Background: the middle section of a servo motor's body grips the wound steel core and takes its heat and torque. It lies between two castings whose joint faces are 42 mm apart. Datum: its front face and the shaft's axis.

Requirements:
- Hold a laminated core 70.00 mm across and 56 long, which stands out 2 mm in front and 12 mm behind.
- Carry 4.8 Nm of peak torque, also at 100 °C. The core has a 3.1 mm notch for a 3 x 40 dowel, centred at radius 35.3 and 255 degrees.
- Let four M4 tie bolts pass at (-20.5, 32.5) and quarter turns.
- Stay within a 76 mm square, and leave free the 8.5 mm heads of four M5 screws at (±31.8, ±31.8), with their key.
- Take an M3 earth screw at (20.5, 32.5) in the rear face, with bare metal under it.
- Resist dust and water jets (IP55); 10,000 a year.

Everything but the bore's finish and the earth thread runs straight from end to end, so an extrusion in 6063-T6 gives recesses, bolt holes and dowel notch in one profile, without draft. It is sawn, faced and bored.

The bore is 69.91 mm, a shrink fit of 0.09 mm. Aluminium grows about 11 millionths per degree more than steel: over 70 mm and 80 degrees that is 0.06 mm, so only 0.03 mm of grip is left at 100 °C. The dowel therefore has to be able to carry the torque alone. 4.8 Nm at 35.3 mm is 136 N, or 2.3 MPa on 40 mm of half its width.

The wall is 3 mm at the middle of each side. Corner recesses of 12 mm, with a 5 mm root radius, clear the screw heads by about 1.5 mm. A fine groove runs along each recess. The outside is painted and the joint faces are masked, which leaves the earth screw its bare metal. Bare faces alone don't keep out water jets, so both joints get a film of sealant when the body is put together.

The model, in build123d:

```python
"""Stator frame."""

import math
from build123d import *

SIDE = 76
RECESS = 12                  # corner recesses, for the key on the mounting screws
RECESS_EDGE_R = 4
RECESS_ROOT_R = 5
STOCK = 0.5                  # left all round in the extruded bore, for boring
FRAME_Z = 20                 # the frame's two joint faces, from the motor's flange face
HOUSING_Z = 62
FRAME_GROOVE = (33.4, 0.8, 0.5)  # line in each corner recess of the frame: height, width, depth
TIE_BOLT = (-20.5, 32.5)     # four M4, turned about the axis
CLEAR = {2.5: 2.9, 3: 3.4, 4: 4.5}
TAP_DRILL = {2.5: 2.05, 3: 2.5, 4: 3.3, 5: 4.2}
M3_THREAD = (8, 10.5)        # blind: tapped, drilled
EARTH = (20.5, 32.5, 163)    # screw in the frame's bare rear face: x, y, and the way its lug points
CORE_D = 70
CORE_TIGHT = 0.09            # shrink fit in the frame; 0.03 of it is left at 100 C
CORE_KEY = (3, 40, 35.3, 255)  # dowel between core and frame, which takes the torque when they are hot: diameter, length, radius, angle
KEY_NOTCH_D = 3.1
CUT = Mode.SUBTRACT


def polar(radius, angle):
    return radius * math.cos(math.radians(angle)), radius * math.sin(math.radians(angle))


def corners(point, z=0):
    """A point and its three copies, a quarter turn apart."""
    x, y = point
    return [(x, y, z), (-y, x, z), (-x, -y, z), (y, -x, z)]


def lean(height, angle):
    return height * math.tan(math.radians(angle))


def level(z):
    return Plane.XY.offset(z)


def half_section(*points):
    """Points (radius, z), to be revolved about z."""
    with BuildSketch(Plane.XZ) as section:
        Polygon(*points, align=None)
    return section.sketch


def body_outline(z):
    """The square with its four corner recesses."""
    with BuildSketch(level(z)) as outline:
        Rectangle(SIDE, SIDE)
        with GridLocations(SIDE, SIDE, 2, 2):
            Rectangle(2 * RECESS, 2 * RECESS, mode=CUT)
        roots, edges = outline.vertices().group_by(lambda v: round(math.hypot(v.X, v.Y)))
        fillet(roots, RECESS_ROOT_R)
        fillet(outline.vertices().group_by(lambda v: round(math.hypot(v.X, v.Y)))[-1], RECESS_EDGE_R)
    return outline.sketch


def tapped_hole(size, tapped, drilled):
    """A blind thread that runs down from z = 0, with its tap drill's point."""
    core = TAP_DRILL[size] / 2
    with BuildPart() as hole:
        revolve(half_section((0, 0), (size / 2, 0), (size / 2, -tapped), (core, -tapped), (core, -drilled), (0, -drilled - lean(core, 31))), Axis.Z)
    return hole.part


def finished(builder):
    """The one solid of a part."""
    (solid,) = builder.part.solids()
    return solid


FRAME_L = HOUSING_Z - FRAME_Z
FRAME_BORE_R = (CORE_D - CORE_TIGHT) / 2
FRAME_BORE = [(FRAME_BORE_R + 0.3, FRAME_L), (FRAME_BORE_R, FRAME_L - 1), (FRAME_BORE_R, 0.3), (FRAME_BORE_R + 0.3, 0)]


def frame_section():
    """The extruded profile, before it is bored."""
    height, width, depth = FRAME_GROOVE
    with BuildSketch() as section:
        add(body_outline(0))
        Circle(CORE_D / 2 - STOCK, mode=CUT)
        with Locations(polar(*CORE_KEY[2:])):
            Circle(KEY_NOTCH_D / 2, mode=CUT)
        with Locations(corners(TIE_BOLT)):
            Circle(CLEAR[4] / 2, mode=CUT)
        for quarter in range(4):
            with Locations(Rot(0, 0, 90 * quarter) * Pos(SIDE / 2 - RECESS, height)):
                SlotOverall(2 * depth, width, mode=CUT)
    return section.sketch


with BuildPart() as frame:
    extrude(frame_section(), amount=FRAME_L)
    revolve(half_section((0, 0), (0, FRAME_L), *FRAME_BORE), Axis.Z, mode=CUT)
    with Locations((*EARTH[:2], FRAME_L)):
        add(tapped_hole(3, *M3_THREAD), mode=CUT)

result = finished(frame)
```
